Operators watch the coating through a window in the lid of a vacuum chamber, and this part is the frame welded into that lid. The lid is a 3 mm dome with an outer radius of 480 mm and a 96.2 mm hole square to its surface. The window is a glass disc 102 × 10 mm. It rests on a PTFE ring 86 × 92 × 0.5 mm and seals on an O-ring 92 × 3 mm. A retainer 140 mm across holds it with four M5 screws on a 118 mm circle, which reach 9 mm below the frame's face. The view should be at least 80 mm clear. The lid is lifted by hand, so weight counts. Production is 25 a year.

Glass must not touch steel, and the ring must still be squeezed. With the glass held 0.5 mm up by the PTFE, a groove 1.8 mm deep leaves 2.3 mm for the 3 mm cord, a squeeze of 23%. The groove starts just outside the PTFE ring.

The part is turned from 304 hollow bar, since nearly all of it is round, and electropolished after welding. The bore is 86 mm. The flange is 140 mm across and 12 mm thick, enough for 9 mm of screw in its four M5 threads.

A 96 mm neck fits the dome's hole. The whole part is only 23 mm long: the neck just reaches through the curved sheet, and the flange stands about 7 mm off the dome at the neck and 10 mm at its rim. That is too narrow for a torch to reach the neck, 22 mm in from the rim, so the neck is welded from inside the lid, in one tight seam all round. There the torch has room, and the seam closes the gap round the neck to the vacuum. It weighs about 1 kg.

The model, in OpenSCAD:

```openscad
// Lid view nozzle.

$fn = 192;

VIEW_D = 140;
VIEW_BORE = 86;
VIEW_NECK = 96;
VIEW_PCD = 118;
VIEW_FLANGE_T = 12;
PANE_SEAT_T = 0.5;
LID_NOZZLE_L = 23;
GROOVE_MID = 1.15;
eps = 0.01;

module bolt_circle(d, count, start = 45) {
    for (k = [0 : count - 1])
        rotate([0, 0, start + 360 * k / count])
            translate([d / 2, 0, 0])
                children();
}

length = LID_NOZZLE_L;

groove = [46.2, 50.7, PANE_SEAT_T - 2 * GROOVE_MID];  // for an O-ring 92 x 3

difference() {
    rotate_extrude()
        polygon([
            [VIEW_BORE / 2, 0],
            [groove[0], 0],
            [groove[0], groove[2]],
            [groove[1], groove[2]],
            [groove[1], 0],
            [VIEW_D / 2, 0],
            [VIEW_D / 2, -VIEW_FLANGE_T],
            [VIEW_NECK / 2, -VIEW_FLANGE_T],
            [VIEW_NECK / 2, -length],
            [VIEW_BORE / 2, -length]
        ]);

    bolt_circle(VIEW_PCD, 4)
        translate([0, 0, -VIEW_FLANGE_T - eps])
            cylinder(d = 5, h = VIEW_FLANGE_T + 2 * eps);
}
```
